Dust and splashes get in where a servo's output passes through the front wall of a handlebar unit. Design the piece that closes the space between wall and servo case. Datum: the output's axis.

The wall has a 16.5 mm hole on the axis and, sunk in its inside round the hole, a flat seat of 22.4 x 28.4 mm with 5 mm corners, its middle 3 mm below the axis. Behind it the servo's flat face, 20 mm wide, runs from 10.1 mm above the axis to 30.3 mm below; the gap between them is 1.9 mm. On that face stand a collar of 13 mm on the axis and a gear hump of 10 mm, centred 8 mm below it, both 1.6 mm high.

A hub of 14.5 mm turns in the hole, with its back level with the wall's inner seat. Nothing may rub on it. During assembly the servo is pushed against the seal and then moves 1.4 mm sideways into its place. Its shaft has its own O-ring. We build 300 a year.

A lip on the turning hub would add drag and wear in dust. Since the shaft is sealed already, this piece only has to close the still gap between wall and case. It is a frame of closed-cell EPDM foam, laser-cut, with a self-adhesive back that holds it on the wall while the servo goes in.

At 3 mm thick it is squeezed by just over a third in the 1.9 mm gap. A round hole would foul the gear hump, so the opening is a slot 15.5 mm wide and 21.5 mm long. Its upper end is centred on the axis, 0.5 mm clear of the hub; its lower end passes the hump by 0.75 mm.

The frame is 22 x 28 mm outside, 3.25 mm wide at the sides. At least 2.2 mm of that bears on the case.

The part in FreeCAD (millimetres):

```python
"""Hub seal. The origin is the frame's middle, 3 mm below the output's axis; +y points up, and z = 0 is the self-adhesive face on the wall."""

import FreeCAD as App
import Part
from FreeCAD import Vector

HUB_SEAL, HUB_SEAL_R, HUB_SEAL_BORE = 22, 5, 15.5  # a frame of foam between the front wall and the servo's case
HUB_SEAL_STRETCH = 6  # frame and hole are so much longer than wide, to pass round the servo's gear hump
HUB_SEAL_T = 3

length = HUB_SEAL + HUB_SEAL_STRETCH
frame = Part.makeBox(HUB_SEAL, length, HUB_SEAL_T, Vector(-HUB_SEAL / 2, -length / 2, 0))
corners = [e for e in frame.Edges if abs(e.Length - HUB_SEAL_T) < 1e-6]
frame = frame.makeFillet(HUB_SEAL_R, corners)

r, y = HUB_SEAL_BORE / 2, HUB_SEAL_STRETCH / 2
slot = Part.Wire([
    Part.LineSegment(Vector(r, -y, 0), Vector(r, y, 0)).toShape(),
    Part.Arc(Vector(r, y, 0), Vector(0, y + r, 0), Vector(-r, y, 0)).toShape(),
    Part.LineSegment(Vector(-r, y, 0), Vector(-r, -y, 0)).toShape(),
    Part.Arc(Vector(-r, -y, 0), Vector(0, -y - r, 0), Vector(r, -y, 0)).toShape(),
])
seal = frame.cut(Part.Face(slot).extrude(Vector(0, 0, HUB_SEAL_T)))

result = seal
Part.show(result)
```
